The tail boom of an unmanned helicopter telescopes for transport, and the tail rotor's drive must stay engaged throughout. A square shaft slides inside a turning tube; this part is the coupling at the tube's front end.

- Square shaft: aluminium, 10 mm across flats, corners rounded to 1 mm. It slides 450 mm through the part, by hand and at standstill.
- Tube: 20 mm outside, 0.6 mm wall.
- Ball bearing 17 x 26 x 5 mm, just ahead of the tube. It supports the part but mustn't take any end load, because the tube's sawn length varies: leave 1.5 mm of float.
- Torque about 1 N m at 4,360 rpm.
- At assembly the shaft is fed in blind, from the front.
- No lubrication inside the boom.
- Outdoor use, in damp and rain.
- 100 a year.

A dry sliding fit on aluminium suggests plastic, so I turn the sleeve from PET rod and broach the square.

The hole is 10.15 mm across flats, so the shaft slides with 0.15 mm of play. About 25 mm of its length guides and drives. With that play the shaft turns about 1° before it drives, and then bears along its four edges, not on its flats. 1 N m puts 64 N on each edge, or 2.5 N per mm; on a corner of 1 mm radius that peaks at about 55 MPa, where PET yields at about 80.

The front opens in a cone, 15 mm wide at the mouth. The shaft measures 13.3 mm over its rounded corners, so the cone centres it without its being seen. The cone can't line up the flats: the tube is turned by hand, a quarter turn at most, until the square drops in.

Outside there are three steps. A 16.9 mm journal, 12 mm long, runs through the 5 mm bearing with length to spare for the float. A thin collar, 19.8 mm across, stops against the tube's end. Behind it, a plug of 18.7 mm goes 16 mm into the tube and is bonded there. At the square's corners the journal still has a wall of about 1.6 mm.

The float hangs on the journal's 0.1 mm of play in the bearing's 17 mm bore, and on the plastic. PA6 grows by about 0.7% in ordinary air, which is 0.12 mm here, and by about 2% when soaked; it would grip the bearing and load it endwise, and the plug, held in by the tube, would close its square on the shaft. PET is as strong and grows by 0.2% at most. That is 0.03 mm at the journal, which keeps 0.07 mm of play, and under 0.04 mm at the plug, where the square has 0.15 mm.

The model, in FreeCAD:

```python
"""Spline sleeve."""

import FreeCAD as App
import Part
from FreeCAD import Vector

SQUARE_HOLE = 10.15


def half_section(points):
    wire = Part.makePolygon([Vector(x, 0, z) for x, z in [*points, points[0]]])
    return Part.Face(wire)


TORQUE_D = 20
TORQUE_WALL = 0.6
TORQUE_PLUG = TORQUE_D - 2 * TORQUE_WALL - 0.1
SPLINE_BORE, SPLINE_CONE = 10.1, (7.5, 4.5)   # the cone leads the square shaft in
# Of PET, which hardly swells: the journal, 16.9 across, must stay free to slide in its 17 mm bearing
SPLINE_SLEEVE = [(SPLINE_CONE[0], 0), (8.15, 0), (8.45, 0.3), (8.45, 12), (TORQUE_D / 2 - 0.1, 12), (TORQUE_D / 2 - 0.1, 14), (TORQUE_PLUG / 2, 14), (TORQUE_PLUG / 2, 29.7),
                 (TORQUE_PLUG / 2 - 0.3, 30), (SPLINE_BORE / 2, 30), (SPLINE_BORE / 2, SPLINE_CONE[1])]

sleeve = half_section(SPLINE_SLEEVE).revolve(Vector(0, 0, 0), Vector(0, 0, 1), 360)

hole = Part.makeBox(SQUARE_HOLE, SQUARE_HOLE, 30, Vector(-SQUARE_HOLE / 2, -SQUARE_HOLE / 2, 0))
hole = hole.makeFillet(0.8, [e for e in hole.Edges if e.BoundBox.ZLength > 29])
sleeve = sleeve.cut(hole)

result = sleeve
Part.show(result)
```
